Each end of a servo motor's rotor needs a plate that closes off the magnets and gives metal to remove when the rotor is balanced. That makes 60,000 plates a year.

The plate presses onto a shaft seat 16.03 across and lies flat against the core and the magnets' ends. The magnets' crowns are 27.6 across, or 27.7 at their thickest. A thin steel sleeve, 27.8 inside, is then pushed over plate, magnets and plate from one end. It ends 1.5 mm out along each plate, and is glued there. The sleeve must not catch on the magnets' edges, and the plate has to centre it.

No flux may leak from magnet to magnet through the plate. The rotor runs at 3,000 rpm and about 100 °C. In front, the plate fills the 3 mm between the core and a collar on the shaft, 19.5 across; behind the core, the seat runs on for 4 mm.

Steel here would short-circuit neighbouring magnets across their ends, so the plate is aluminium 6061-T6. It is round throughout, so it is turned from bar and parted off.

Its rim is 27.7, level with the thickest magnets and 0.05 a side inside the sleeve. That centres the sleeve and leaves room for glue. The outer 1.1 mm tapers by 0.3 a side and leads the sleeve on; the 1.9 mm behind it is straight, more than the 1.5 that the sleeve covers.

The bore is 16, so the press fit is 0.03. At 80 K of heating, aluminium gains 16 × 12e-6 × 80 = 0.015 on the shaft, and half of the fit remains. A small chamfer on the outer side breaks the bore's edge.

At 3 mm thick it takes shallow balancing holes. One of 3 mm, 2 deep at radius 11.5, corrects only 0.4 g mm, so a rotor may need several. That is the price of a light metal. Further in than radius 11.5, the drill comes too near the shaft's collar: here it passes 0.25 outside it.

The model, in build123d:

```python
"""Balance plate."""

from build123d import *

CORE_BORE = 16
CORE_FLAT = 11.25
MAGNET_T = 2.5
MAGNET_GLUE = 0.05  # under each magnet
ROTOR_D = 2 * (CORE_FLAT + MAGNET_GLUE + MAGNET_T)
SLEEVE_GLUE = 0.1
BALANCE_D, BALANCE_T, BALANCE_LEAD = ROTOR_D + SLEEVE_GLUE, 3, (0.3, 1.1)  # the plates lead the sleeve over the magnets' edges, and centre it


def section(points, plane=Plane.XZ):
    """A closed polygon on a plane; on XZ its points are (radius, height) of a turned shape."""
    with BuildSketch(plane) as sketch:
        with BuildLine():
            Polyline(*points, close=True)
        make_face()
    return sketch.sketch


rim, bore = BALANCE_D / 2, CORE_BORE / 2
with BuildPart() as plate:
    revolve(section([(bore, 0), (rim, 0), (rim, BALANCE_T - BALANCE_LEAD[1]), (rim - BALANCE_LEAD[0], BALANCE_T), (bore + 0.3, BALANCE_T), (bore, BALANCE_T - 0.3)]))

result = plate.part
```
